The left front wheel of a model crawler steers on this part, and we want as much weight as possible low down inside that wheel. We build 150 cars a year with one in each.

Datum: where the kingpin line crosses the axle line; "up" is along the kingpin. A fixed carrier arm, 8 mm wide, ends 9.5 mm above and below. At each end an M3 screw clamps a bush, 4.45 mm in diameter and 5 mm long, on which you pivot. Outward, the wheel's axle runs in two flanged bearings, 5 x 13 x 4 with 15 x 1 mm flanges; their outer faces lie at 7.9 and 23.6 mm. The rim starts at 13.7 mm with a 44 mm bore, and the wheel hub at 24 mm. A 10 mm universal joint swings at the datum.

The tie rod's ball hangs on an M3 screw 24 mm ahead of the kingpin, its upper face 3.5 mm up. It pushes or pulls up to 190 N.

Weight is wanted, so it is brass, three times as dense as aluminium, milled from a block; C360 cuts quickly. About half the mass is a disc, 36 mm across and 5 mm thick, that reaches into the rim's 44 mm bore. It weighs about 38 g.

Two plates, 4.7 mm thick, straddle the carrier arm with 0.2 mm of play at each end. The bushes are 5 mm long, so the screws clamp them and not the plates. The 4.5 mm kingpin holes are reamed in line. Between the plates the joint has room to swing.

A single bore takes both bearings from its two ends, with centres 11.7 mm apart. The outer one sits in a 17 mm nose deep in the wheel, close to the load.

The steering arm leaves the upper plate and bends down to a 4 mm thick eye, so the ball hangs at axle height. At the bend 190 N × 12 mm gives about 40 MPa in bending and 50 in twist, which brass carries.

The model, in build123d:

```python
"""Left knuckle."""

from build123d import *

HALF_TRACK = 101
BEARING_OD = 10
STOUT_OD = 13
STOUT_FLANGE_T = 1
HEAD_BEARING_OD = 16
SPOOL_BEARING_OD = 12
BEARING_SEAT_D, STOUT_SEAT_D, HEAD_SEAT_D, SPOOL_BEARING_SEAT_D = (d - 0.01 for d in (BEARING_OD, STOUT_OD, HEAD_BEARING_OD, SPOOL_BEARING_OD))  # N7
EYE_HOLE = 3.1
EDGE = 0.3  # lead-ins and broken edges
FORK_D = 10
KINGPIN_X = 71
HUB_GAP = 8.9
KNUCKLE_PLATE_Z, KNUCKLE_Y, KNUCKLE_LOBE_R = (9.7, 14.4), 10, 5
KNUCKLE_DISC_D, KNUCKLE_DISC_X = 36, (11.9, 16.9)
KNUCKLE_NOSE_D = 17  # carries the outer bearing deep into the wheel
ARM_L, ARM_R, ARM_Z, ARM_BEND_Y, ARM_BEND_T = 24, 4.5, (3.5, 7.5), (12, 18.5), 2
KINGPIN_HOLE = 4.5
HEX_BACK = -6.3
BEARING_END_Z = HEX_BACK - 0.1  # the outer face of each wheel's outer bearing
KNUCKLE_NOSE_X = HALF_TRACK + BEARING_END_Z - STOUT_FLANGE_T - KINGPIN_X
BASE = (Align.CENTER, Align.CENTER, Align.MIN)
SIDES = (-1, 1)


def outline(points, plane=Plane.XY):
    """A sketch through the points (u, v) or (u, v, corner radius), facing the way that its plane does."""
    corners = [tuple(p[:2]) for p in points]
    if sum(a[0] * b[1] - b[0] * a[1] for a, b in zip(corners, corners[1:] + corners[:1])) < 0:
        corners.reverse()
    with BuildSketch(plane) as sketch:
        Polygon(*corners, align=None)
        for u, v, radius in (p for p in points if len(p) == 3):
            fillet(sketch.vertices().sort_by_distance((u, v, 0))[0], radius)
    return sketch.sketch


def both_sides(points, column=0):
    """The points and, in reverse, their mirror images."""
    return [*points, *(tuple(-v if k == column else v for k, v in enumerate(p)) for p in reversed(points))]


def hole(at, along, d, depth):
    with Locations(Plane(at, z_dir=along)):
        Cylinder(d / 2, depth, align=BASE, mode=Mode.SUBTRACT)


def cross_hole(at, along, d, length=FORK_D + 4):
    hole(Vector(at) - Vector(along) * length / 2, along, d, length)


def lead_in(at, along, mouth):
    """A 90 degree countersink."""
    with Locations(Plane(at, z_dir=along)):
        Cone(mouth / 2, mouth / 2 - 1, 1, align=BASE, mode=Mode.SUBTRACT)


def seat_hole(at, along, d, depth):
    hole(at, along, d, depth)
    lead_in(at, along, d + 2 * EDGE)


side = -1

(low, high), (disc_in, disc_out), (bend_from, bend_to) = KNUCKLE_PLATE_Z, KNUCKLE_DISC_X, ARM_BEND_Y
plate = both_sides([(disc_in, KNUCKLE_Y), (disc_in - 5, KNUCKLE_Y)], 1)
plate.insert(2, (-2 * KNUCKLE_LOBE_R + 0.3, 0, KNUCKLE_LOBE_R))
with BuildPart() as part:
    with BuildSketch():
        add(outline([(1, 5), (disc_in, 5), (disc_in, KNUCKLE_Y), (disc_in - 3.4, KNUCKLE_Y), (ARM_R - 0.1, ARM_L + 0.9), (0.1 - ARM_R, ARM_L - 0.9), (0.5, KNUCKLE_Y - 1, 3)]))
        with Locations((0, ARM_L)):
            Circle(ARM_R)
    extrude(amount=high)
    arm = [(0, high), (bend_from, high), (bend_to, ARM_Z[1], 2), (ARM_L + ARM_R, ARM_Z[1]), (ARM_L + ARM_R, ARM_Z[0]), (bend_to - ARM_BEND_T, ARM_Z[0]), (bend_from - ARM_BEND_T, low, 2), (0, low)]
    extrude(outline(arm, Plane.YZ), disc_out, both=True, mode=Mode.INTERSECT)
    for s in SIDES:
        extrude(outline(plate, Plane.XY.offset(s * low)), s * (high - low))
    with Locations(((HUB_GAP + disc_in) / 2, 0, 0)):
        Box(disc_in - HUB_GAP, 2 * KNUCKLE_Y, 2 * high)
    with BuildSketch(Plane.YZ.offset(disc_in)):  # the weight
        Circle(KNUCKLE_DISC_D / 2)
    extrude(amount=disc_out - disc_in)
    with BuildSketch(Plane.YZ.offset(disc_out)):
        Circle(KNUCKLE_NOSE_D / 2)
    extrude(amount=KNUCKLE_NOSE_X - disc_out)
    for x, along in ((HUB_GAP, 1), (KNUCKLE_NOSE_X, -1)):
        seat_hole((x, 0, 0), (along, 0, 0), STOUT_SEAT_D, KNUCKLE_NOSE_X - HUB_GAP)
    cross_hole((0, 0, 0), (0, 0, 1), KINGPIN_HOLE, 2 * high)
    hole((0, ARM_L, 0), (0, 0, 1), EYE_HOLE, high)
    if side < 0:
        mirror(about=Plane.YZ, mode=Mode.REPLACE)

result = part.part
```
